- Job: join the upper and lower skins of a drone's wing panel behind the leading edge, between the root and a pod.
- Datum: the panel's root face, x = 0, outward.
- Root rib: ends at x = 3. Pod beam: starts at x = 365. Two ribs between them are cut back to suit this part.
- Skins: PC, 0.75 mm thick, meeting edge to edge at the leading edge, which sweeps back 6°.
- Wing section: chord 262 and depth 42 mm at the root; 219 and 34 mm at x = 363.
- Load: 39 N m of twist from the pod. The closed section encloses about 5,000 mm² at its outer end.
- Temperature: −10 to 40 °C, more in sun.
- Need: 80 a year.

Twist makes a shear flow of 39,000 / (2 × 5,000) = 3.9 N/mm round the skins, and it has to cross the seam at the leading edge. Two 0.75 mm edges cannot pass that, so a strip behind them gives each skin a lap.

The strip is a slim U that ends 7.5 mm behind the leading edge. Measured round the curve, that laps each skin by 10 to 12 mm, and the glue shears at 0.4 MPa at most.

It is PC like the skins, so all three grow alike in the sun and the long glue lines are not strained. Thermoforming suits an open, tapering U only 0.5 mm thick. That thickness bends to the skins and guides their edges together.

The strip is 360 mm long. It starts 2 mm outboard of the root rib and stops 2 mm short of the pod's beam.

The part in FreeCAD (millimetres):

```python
"""Front port inner nose strip. Wing stations count from the drone's centre line, so the panel's root face is at 220;
the finished strip's own x starts at that face and runs along the leading edge."""

import FreeCAD as App
import Part
from FreeCAD import Vector

SKIN = 0.75
BOND = 0.12  # glue line on curved faces
NOSE_STRIP_T = 0.5
NOSE_STRIP_DEEP = 7.5
FOIL_ALONG = (0, 0, 0.1, 0.3, 0.6, 1)
FOIL_THICK = (0, 0.286, 0.572, 0.633, 0.465, 0)
FOIL_CAMBER = (0, 0, 0.012, 0.03, 0.025, 0)
FOIL_WALL = ((1, 0), (1, 1.3), (0, 1), (0, 1), (0, 1), (0, 1))


class FRONT:
    root, tip = 220, 1345
    root_section, tip_section = (0, 262, 42, 0), (119, 129, 17.5, 0)
    pod_x = 610


PLY = 3
CHEEK_GAP, CHEEK_T = 46, 2


def blossom(poles, turns):
    for t in turns:
        poles = [tuple(u + (v - u) * t for u, v in zip(p, q)) for p, q in zip(poles, poles[1:])]
    return poles[0]


def stretch(poles, a, b):
    """The poles of the same Bezier curve from a to b."""
    n = len(poles) - 1
    return [blossom(poles, [a] * (n - k) + [b] * k) for k in range(n + 1)]


def bezier(poles):
    curve = Part.BezierCurve()
    curve.setPoles(poles)
    return curve.toShape()


def closed(upper, lower):
    """A wire of two Bezier curves that meet at the nose, joined by a straight line at the back."""
    return Part.Wire([bezier(upper), Part.makeLine(upper[-1], lower[0]), bezier(lower)])


def section(wing, x):
    t = (x - wing.root) / (wing.tip - wing.root)
    return [a + (b - a) * t for a, b in zip(wing.root_section, wing.tip_section)]


def foil(sizes, side, wall=0.0):
    """Poles (y, z) of the upper (side 1) or lower (side -1) face of a wing section, wall inside its skin."""
    nose, chord, thick, rise = sizes
    return [(nose + chord * along + wall * dy, rise + chord * camber + side * (thick * half + SKIN * along - wall * dz))
            for along, half, camber, (dy, dz) in zip(FOIL_ALONG, FOIL_THICK, FOIL_CAMBER, FOIL_WALL)]


def nose_frame(wing):
    """A nose strip's own frame, in the wing's: x runs along the leading edge, and z forward from the strip's rim."""
    root, tip = (Vector(x, section(wing, x)[0], 0) for x in (wing.root, wing.tip))
    along = (tip - root).normalize()
    up = Vector(0, 0, 1)
    forward = along.cross(up)
    return App.Placement(root - forward * NOSE_STRIP_DEEP, App.Rotation(along, up, forward, "ZXY"))


def nose_strip_span(wing):
    """The beam of a front pod leaves the wing beyond the inner strip."""
    first, beam = wing.root + PLY + 2, CHEEK_GAP / 2 + CHEEK_T + 2
    along = nose_frame(wing).Rotation.multVec(Vector(1, 0, 0))
    return [(x - wing.root) / along.x - NOSE_STRIP_DEEP / 2 * along.y for x in (first, wing.pod_x - beam)]


def nose_body(wing, wall):
    """The nose of a wing, wall inside its skin and reaching well behind a nose strip's rim, in the strip's frame."""
    to_own = nose_frame(wing).inverse()
    rings = []
    for x in (wing.root - 40, wing.tip + 40):
        upper, lower = ([to_own.multVec(Vector(x, y, z)) for y, z in stretch(foil(section(wing, x), side, wall), 0, 0.4)]
                        for side in (1, -1))
        rings.append(closed(upper, lower[::-1]))
    return Part.makeLoft(rings, True, True)


def make_nose_strip(wing):
    """Bonded to the noses of the ribs. Both skins are bonded onto it, which closes the torsion box."""
    first, last = nose_strip_span(wing)
    box = Part.makeBox(last - first, 60, 2 * NOSE_STRIP_DEEP, Vector(first, -30, 0))
    part = box.common(nose_body(wing, SKIN + BOND))
    return part.cut(nose_body(wing, SKIN + BOND + NOSE_STRIP_T))


result = make_nose_strip(FRONT)
Part.show(result)
```
